- Guides the spindle's hose along the side of a robot's forearm, so that it does not flap at its outlet.
- Datum: centre of the line outlet, on the arm's flat pad of 58 x 58. X points to the wrist.
- The pad has four M5 threads at ±23 each way. A rubber grommet in the outlet has a head of Ø35.8, 2 high.
- A hose elbow with the same four holes and a 58 mm square flange must be clamped on top.
- Guide ring: its foot runs from X = 117 to 177, is 40 wide, and takes two M5 screws at X = 125 and 145, Y = -12. The hose's axis lies 54 above the foot's underside.
- Allow 100 N of hose pull at X = 165, in any direction.
- 1,200 a year; dust, and constant shaking.

The elbow's four screws can hold the bracket too, so it is a flat strip that lies between arm and elbow. It is cut by laser from 4.76 mm S355, tumbled and painted.

The strip is 58 wide, like the pad, and 206 long, so it ends with the guide ring's foot. A hole of Ø37 clears the grommet's head, and the bracket lies flat on the pad.

The free length from the pad's edge to the ring is 136. A pull of 100 N square to the strip gives 13.6 N m there, which is 62 MPa, and bends it by about 0.8 mm. The hose runs 54 above the strip, so a pull that also slants along it gives up to 14.7 N m, 67 MPa and 0.9 mm; a pull across the strip does less. That is little for a hose guide. A thinner 3 mm strip would give four times as much.

The model, in build123d:

```python
"""Dress bracket."""

from math import acos, asin, cos, degrees, radians, sin, tan
from typing import NamedTuple
from build123d import *

CLEAR = {3: 3.4, 4: 4.5, 5: 5.5, 6: 6.6, 8: 9, 10: 11, 12: 13.5, 16: 17.5}


class Holes(NamedTuple):
    """Holes in a face whose Z points out of the metal."""
    face: Plane
    spots: list
    d: float
    depth: float
    kind: str = "through"  # through, blind, tapped, tapped through, reamed
    sink: tuple = ()  # counterbore: diameter, depth
    cone: float = 0  # countersink of 90 degrees: diameter
    drilled: float = 0  # depth of an oil way that goes on behind a thread


class Buffer(NamedTuple):
    """A block of polyurethane that lies along a circle about its axis."""
    r: float
    length: float
    width: float
    high: float


def facing(way, x=0, y=0, z=0):
    """The face through a point that looks along an axis."""
    axis = Vector(*[float(way[0] + "1") * (way[1] == name) for name in "XYZ"])
    return Plane((x, y, z), (0, 1, 0) if way[1] == "X" else (1, 0, 0), axis)


def polar(radius, angle):
    return radius * cos(radians(angle)), radius * sin(radians(angle))


def ring(circle, count, start=0):
    return [polar(circle / 2, start + k * 360 / count) for k in range(count)]


def square(half):
    return [(x, y) for x in (-half, half) for y in (-half, half)]


def mirrored(half):
    """An outline from its half above the first axis."""
    return half + [(p[0], -p[1], *p[2:]) for p in reversed(half) if p[1]]


A1_BUFFER = Buffer(252, 100, 50, 40)
A1_DOG_THICK = 25.4
A1_DOG_WING = (20, 56)
A1_DOG_TOOTH = (49, 22)
SLIDE_R, SLIDE_THICK, SLIDE_HALF, SLIDE_FINGER = (224, 266), 25.4, 51.5, (199, 6)  # the finger's radius and half angle
FINGER_FILLET, FINGER_RUN_OUT = 6, 3  # at the finger's root: radius, and the angle after which the slide's arc begins
BOX_HALF = 170
BOX_LOW = 52
BOX_TOP = 292
BOX_SPLIT = 182
BOX_RIM = 20
FLANGE_THICK = 6
SWIVEL_THREAD = (63, 10)
A2_WELL = 236
A3_WELL = 176
CAP_RIM = 30
NUT_BAR = (102, 18, 6.35)
ARM_OUTLET_D = 32
TOOL_FLANGE = (29, 23)
DRESS_THICK, GUIDE_X, GUIDE_RING, GUIDE_PITCH = 4.76, 165, (38, 52, 24), 20  # the ring's bore, outside and length
A5_CROSS_X, A6_CROSS_X = -225, -160
POCKET_R = 43
POCKET_RIM = 14
PIVOT_ABUTMENT = 42
IDLERS = [(-112, -1), (-88, 1)]
IDLER_OFF = 7.6
THROW = 5


def corners(points):
    """The lines and arcs round an outline of (x, y) or (x, y, corner radius): for each corner its start, middle and end."""
    result = []
    for k, p in enumerate(points):
        here = Vector(*p[:2])
        if len(p) == 2:
            result.append((here, here, here))
            continue
        back, ahead = [(Vector(*points[(k + s) % len(points)][:2]) - here).normalized() for s in (-1, 1)]
        half = acos(back.dot(ahead)) / 2
        reach = p[2] / tan(half)
        result.append((here + back * reach, here + (back + ahead).normalized() * (p[2] / sin(half) - p[2]), here + ahead * reach))
    return result


def outline(points, on=Plane.XY):
    edges, spots = [], [[on.from_local_coords(p) for p in corner] for corner in corners(points)]
    for (start, middle, end), following in zip(spots, spots[1:] + spots[:1]):
        if (end - start).length > 1e-6:
            edges.append(Edge.make_three_point_arc(start, middle, end))
        if (following[0] - end).length > 1e-6:
            edges.append(Edge.make_line(end, following[0]))
    return Face(Wire(edges))


def oblong(x0, x1, y0, y1, r=0):
    return [(x, y, r)[:3 if r else 2] for x, y in ((x0, y0), (x1, y0), (x1, y1), (x0, y1))]


def stadium(x0, x1, r):
    return oblong(x0 - r, x1 + r, -r, r, r)


def bow(r, start, end):
    """An arc about the origin, as part of an outline."""
    return [polar(r, start), (*polar(r / cos(radians(end - start) / 2), (start + end) / 2), r), polar(r, end)]


def pad(points, on, length, mode=Mode.ADD):
    extrude(outline(points, on), amount=length, dir=on.z_dir, mode=mode)


def spin(profile, on=Plane.XY, mode=Mode.ADD):
    """Revolves an outline of (radius, height) about the Z of a face."""
    revolve(outline(profile, Plane(on.origin, on.x_dir, -on.y_dir)), Axis(on.origin, on.z_dir), mode=mode)


def post(on, r, length, mode=Mode.ADD, taper=0, bore=0):
    spin([(bore, 0), (r, 0), (r - taper * abs(length), length), (bore, length)], on, mode)


def stop_end(r, half, buffer):
    """The angle at which a stop ends, if it lies flat on a buffer whose middle stands at `half`."""
    return half - degrees(asin(buffer.length / 2 / r))


BOX_ROOMS = [(BOX_LOW + BOX_RIM, BOX_SPLIT - BOX_RIM), (BOX_SPLIT + BOX_RIM, BOX_TOP - BOX_RIM)]
BOX_SCREWS = [[(y, -z) for y in (10 - BOX_HALF, 0, BOX_HALF - 10) for z in (low - 10, high + 10)] for low, high in BOX_ROOMS]
A2_CAP_SCREWS, A3_CAP_SCREWS = (A2_WELL + CAP_RIM / 2 + 3, 6, 6), (A3_WELL + CAP_RIM / 2 + 3, 6, 6)
COVER_SCREWS = mirrored([(x, POCKET_R + POCKET_RIM / 2) for x in (A5_CROSS_X, A5_CROSS_X / 2, 0)]) + [(A5_CROSS_X - POCKET_R - POCKET_RIM / 2, 0), (POCKET_R + POCKET_RIM / 2, 0)]
RETAINER_SCREWS = mirrored([(x, 35) for x in ((A5_CROSS_X + A6_CROSS_X) / 2, A6_CROSS_X + 35, -34)])
IDLER_SCREWS = [(x, side * (IDLER_OFF + THROW)) for x, side in IDLERS]
SLEEVE_XS = (A5_CROSS_X, A6_CROSS_X, 0)
RUBBER = 1
SHEET = 3.04


class Flat(NamedTuple):
    """A piece cut from sheet."""
    thick: float
    edge: list
    holes: list  # x, y, diameter
    windows: list = []


def cut_flat(flat):
    pad(flat.edge, Plane.XY, flat.thick)
    for x, y, d in flat.holes:
        post(facing("+Z", x, y), d / 2, flat.thick, Mode.SUBTRACT)
    for window in flat.windows:
        pad(window, Plane.XY, flat.thick, Mode.SUBTRACT)


def sized(spots, d):
    return [(x, y, d) for x, y in spots]


PANEL_HALF = (BOX_SPLIT - BOX_LOW) / 2
POWER_CUT, POWER_SCREWS = (112, 36), mirrored([(-65, 16), (65, 16)])  # size 24 bulkhead housing
SPINDLE_SOCKET, SOCKET_HOLE, EARTH_AT = (112, -12), 40, (-115, 32)  # M40 receptacle, 400 V
DATA_SOCKET, COOLANT_PORTS, SMALL_HOLE = (-115, 0), [(100, 32), (132, 32)], 16  # M12 receptacle, 24 V, which takes no M40 plug; couplings for the spindle's coolant
SLIDE_ENDS = [stop_end(r, SLIDE_HALF, A1_BUFFER) for r in SLIDE_R]
FINGER_ROOT = (*polar(SLIDE_R[0] / cos(radians(FINGER_RUN_OUT)), SLIDE_FINGER[1]), FINGER_FILLET)
GUIDE_HOLES = Holes(Plane.XY.offset(FLANGE_THICK), [(GUIDE_X - GUIDE_RING[2] / 2 - 8 - k * GUIDE_PITCH, -12) for k in (0, 1)], CLEAR[5], FLANGE_THICK)
FLATS = {
    "connector plate": Flat(SHEET, oblong(-BOX_HALF, BOX_HALF, -PANEL_HALF, PANEL_HALF - 0.5, 4),
                            sized([(x, y) for x in (10 - BOX_HALF, 0, BOX_HALF - 10) for y in (10 - PANEL_HALF, PANEL_HALF - 10)], CLEAR[6])
                            + sized(POWER_SCREWS, CLEAR[4]) + sized([SPINDLE_SOCKET], SOCKET_HOLE + 0.3) + sized([DATA_SOCKET, *COOLANT_PORTS], SMALL_HOLE + 0.3) + sized([EARTH_AT], CLEAR[8]),
                            [oblong(-POWER_CUT[0] / 2, POWER_CUT[0] / 2, -POWER_CUT[1] / 2, POWER_CUT[1] / 2, 3)]),
    "shoulder cap": Flat(SHEET, stadium(0, 0, A2_CAP_SCREWS[0] / 2 + 10), sized(ring(*A2_CAP_SCREWS[:2], 30), CLEAR[6]) + [(0, 0, SWIVEL_THREAD[0] + 0.3)]),
    "elbow cap": Flat(SHEET, stadium(0, 0, A3_CAP_SCREWS[0] / 2 + 10), sized(ring(*A3_CAP_SCREWS[:2], 30), CLEAR[6]) + [(0, 0, SWIVEL_THREAD[0] + 0.3)]),
    "A1 dog": Flat(A1_DOG_THICK, mirrored([(0, A1_DOG_WING[1]), (-A1_DOG_WING[0], A1_DOG_WING[1]), (-A1_DOG_WING[0], A1_DOG_TOOTH[1], 3), (-A1_DOG_TOOTH[0], A1_DOG_TOOTH[1])]), []),
    "A1 slide": Flat(SLIDE_THICK, bow(SLIDE_R[1], -SLIDE_ENDS[1], SLIDE_ENDS[1])
                     + mirrored(bow(SLIDE_R[0], SLIDE_ENDS[0], SLIDE_FINGER[1] + FINGER_RUN_OUT)[:2] + [FINGER_ROOT, polar(*SLIDE_FINGER)]), []),
    "nut bar": Flat(NUT_BAR[2], oblong(-NUT_BAR[0] / 2, NUT_BAR[0] / 2, -NUT_BAR[1] / 2, NUT_BAR[1] / 2, 3), []),
    "dress bracket": Flat(DRESS_THICK, oblong(-TOOL_FLANGE[0], GUIDE_X + GUIDE_RING[2] / 2, -TOOL_FLANGE[0], TOOL_FLANGE[0], 6),
                          sized(square(TOOL_FLANGE[1]), CLEAR[5]) + [(0, 0, ARM_OUTLET_D + 5)] + sized(GUIDE_HOLES.spots, CLEAR[5])),
    "retainer": Flat(SHEET, stadium(A5_CROSS_X, 0, POCKET_R - 2), sized(RETAINER_SCREWS, CLEAR[4]) + sized(IDLER_SCREWS, CLEAR[5]) + [(x, 0, 34 if x else PIVOT_ABUTMENT) for x in SLEEVE_XS]),
    "gasket": Flat(RUBBER, stadium(A5_CROSS_X, 0, POCKET_R + POCKET_RIM), sized(COVER_SCREWS, CLEAR[5]), [stadium(A5_CROSS_X, 0, POCKET_R)]),
    "box gasket": Flat(RUBBER, oblong(-BOX_HALF, BOX_HALF, -BOX_TOP, -BOX_LOW, 4), sized(BOX_SCREWS[0] + BOX_SCREWS[1], CLEAR[6]),
                       [oblong(BOX_RIM - BOX_HALF, BOX_HALF - BOX_RIM, -high, -low, 12) for low, high in BOX_ROOMS])}

with BuildPart() as bracket:
    cut_flat(FLATS["dress bracket"])

result = bracket.part
```
